This part seats an 8 g electronics pack on the thorax of a living hissing cockroach. Fifty are needed a year.

Datum: the front edge of the pack's lowest board, on its underside; x runs to the tail, z up.

- The pack's flat underside: tape at z = -0.1 mm from x = 12 to 24 mm and at -0.05 mm on to 25 mm, bare board at z = 0 elsewhere. The board is 33 by 17.8 mm; stay inside it.
- Crown of the back at x = 13.3, 16, 19.1, 21.6, 29.2 and 36.2 mm: z = -2.0, -1.2, -1.0, -1.1, -1.3 and -2.1 mm.
- Half width of the back there: 6.2, 8.8, 10.1, 10.6, 11.3 and 11.7 mm. It arches at about 30 mm radius and falls away at the shoulders.
- The back here is three plates that stay rigid together, with seams at x = 21.6 and 29.2 mm. Behind each seam it dips by up to 0.4 mm below these figures, and meets them again within 1.8 mm.
- The abdomen bends behind x = 36 mm; keep off it.
- No straps or screws. Backs vary between animals.
- Carry a knock of ten times the pack's weight.

The top must be flat and the underside must follow a living back that varies, so I choose a soft part: NBR of 50 Shore A, pressed in a mould that parts at the flat top.

The plate is 21 by 16 mm and 0.8 mm thick. That leaves just over 0.1 mm above the highest point of the crown, and the plate ends 3.5 mm ahead of the abdomen. A smooth oval seat, 18 by 6 mm, fills the middle. A knock is 0.008 kg × 9.81 × 10 = 0.8 N, about 0.01 MPa on the 77 mm² of the seat that bears between the dips.

Toward the shoulders the gap grows. Solid rubber there would be stiff and heavy, so I use 30 separate columns, 1.9 mm square at 2.4 mm pitch, ending on the back. Each can give on its own, and 8° of draft frees them from the mould. Adhesive holds both faces and fills the step behind the tape. The underside is drawn to a smooth back and bridges the dips behind the seams; each column there still lands in part on a plate.

The model, in build123d:

```python
"""Saddle."""

import functools
import math
from build123d import *

BACK_X, BACK_Z, BACK_SLOPE = 34, 11, 14  # crest of the back, and the fall of the abdomen behind it
BACK_R = 21  # arch of the abdomen's plates


def back(x):
    """Height of the abdomen's crown behind the crest."""
    return BACK_Z - (x - BACK_X) * math.tan(math.radians(BACK_SLOPE))


BODY = [
    (1.5, 5.2, 0, 1.5, 0.4, 0.7, 30, 2),
    (2.1, 6, 0, 3.6, 1.2, 1.8, 30, 2),
    (3.5, 7.3, 0, 6.2, 2.8, 3.5, 30, 2.5),
    (6, 8.6, 0, 8.8, 4.6, 5.4, 30, 3.5),
    (9, 9.3, 0, 10.1, 5.4, 6.4, 30, 4),
    (11.5, 9.7, 0, 10.6, 5.8, 6.9, 30, 4),
    (19, 10.8, 0, 11.3, 6.1, 8.1, 30, 4),
    (26, 11.2, 0, 11.7, 5.8, 8.4, 27, 5),
    (30, 11.2, 7, 11.8, 5.5, 7.9, 24, 7),
    *[(x, back(x), BACK_SLOPE, half, rim, belly, BACK_R, 10) for x, half, rim, belly in [
        (34, 11.8, 5.2, 7.9), (38, 11.9, 5.1, 8.2), (42, 11.7, 4.9, 7.9), (46, 11, 4.3, 7),
        (50, 9.7, 3.5, 5.9), (54, 7.8, 2.5, 4.5), (58, 5, 1.5, 3), (61, 2, 0.6, 1.3)]],
]
PRONOTUM_END = 11.5
MESOTHORAX_END = 19
WAIST = 26
SIDES = {"left": -1, "right": 1}
STACK_AT, STACK_PITCH = (-10, 0, 7), 10
STACK = Pos(*STACK_AT) * Rot(0, -STACK_PITCH, 0)
TAPE_T = 0.05
SADDLE_X, SADDLE_L, SADDLE_W, SADDLE_T, SADDLE_R = 11.5, 21, 16, 0.8, 1
SADDLE_TOP = -2 * TAPE_T
COLUMN_PITCH, COLUMN_SIDE, COLUMN_DRAFT, COLUMN_REACH = 2.4, 1.9, 8, 3.6
COLUMN_ROWS = {4.4: 8, 6.8: 7}  # y of each row, and its columns
SEAT_L, SEAT_W = 18, 6  # smooth oval between the columns


def row_at(x):
    a, b = next(((a, b) for a, b in zip(BODY, BODY[1:]) if x <= b[0]), BODY[-2:])
    share = (x - a[0]) / (b[0] - a[0])
    return [u + (v - u) * share for u, v in zip(a, b)]


def crown(x):
    """Frame of the body's section at x, with its origin on the crown."""
    _, top, lean, *_ = row_at(x)
    return Pos(x, 0, top) * Rot(0, lean, 0)


def body_section(x, inset=0):
    """The animal's outline at x: an arched plate above the rim and a shallow belly below it."""
    _, _, _, half, rim, belly, arch, full = row_at(x)
    inset *= max(0.55, min(1, belly / 8))
    half, rim, belly = half - 1.3 * inset, rim - inset, belly - 2 * inset
    across = [math.sin(math.radians(a)) for a in range(-90, 91, 15)]
    sag = lambda y: arch - math.sqrt(arch**2 - y**2)
    plate = [(0, s * half, -inset - sag(s * half) - (rim - sag(half)) * (1 - math.sqrt(1 - abs(s) ** full))) for s in across]
    under = [(0, s * half, -inset - rim - (belly - rim) * (1 - abs(s) ** 3.5)) for s in across[::-2]]
    return crown(x) * Face(Wire([Edge.make_spline([Vector(p) for p in line]) for line in (plate, under)]))


@functools.cache
def make_saddle():
    """The saddle, drawn from the brief's datum. BODY is in the animal's own frame, and STACK places the pack in that, tilted 10 degrees.

    The columns and the seat end on the three plates of the thorax, taken as smooth, without the dips behind their seams.
    """
    last = SADDLE_X + SADDLE_L - COLUMN_PITCH / 2
    spots = [(last - k * COLUMN_PITCH, side * y) for y, count in COLUMN_ROWS.items() for k in range(count) for side in SIDES.values()]
    with BuildPart() as thorax:
        loft([body_section(row[0]) for row in BODY if row[0] <= PRONOTUM_END])
        loft([body_section(x) for x in (PRONOTUM_END, MESOTHORAX_END, WAIST)], ruled=True)
    with BuildPart() as saddle:
        with BuildSketch(Plane.XY.offset(SADDLE_TOP)), Locations((SADDLE_X + SADDLE_L / 2, 0)):
            RectangleRounded(SADDLE_L, SADDLE_W, SADDLE_R)
        extrude(amount=-SADDLE_T)
        with BuildSketch(Plane.XY.offset(SADDLE_TOP - SADDLE_T)):
            with Locations(*spots):
                Rectangle(COLUMN_SIDE, COLUMN_SIDE)
        extrude(amount=-(COLUMN_REACH - SADDLE_T), taper=COLUMN_DRAFT)
        with BuildSketch(Plane.XY.offset(SADDLE_TOP - SADDLE_T)), Locations((last + COLUMN_SIDE / 2 - SEAT_L / 2, 0)):
            SlotOverall(SEAT_L, SEAT_W)
        extrude(amount=-COLUMN_REACH / 2, taper=COLUMN_DRAFT)
        add(STACK.inverse() * thorax.part, mode=Mode.SUBTRACT)
        add(saddle.solids().sort_by(SortBy.VOLUME)[-1], mode=Mode.REPLACE)
    return saddle.part


result = make_saddle()
```
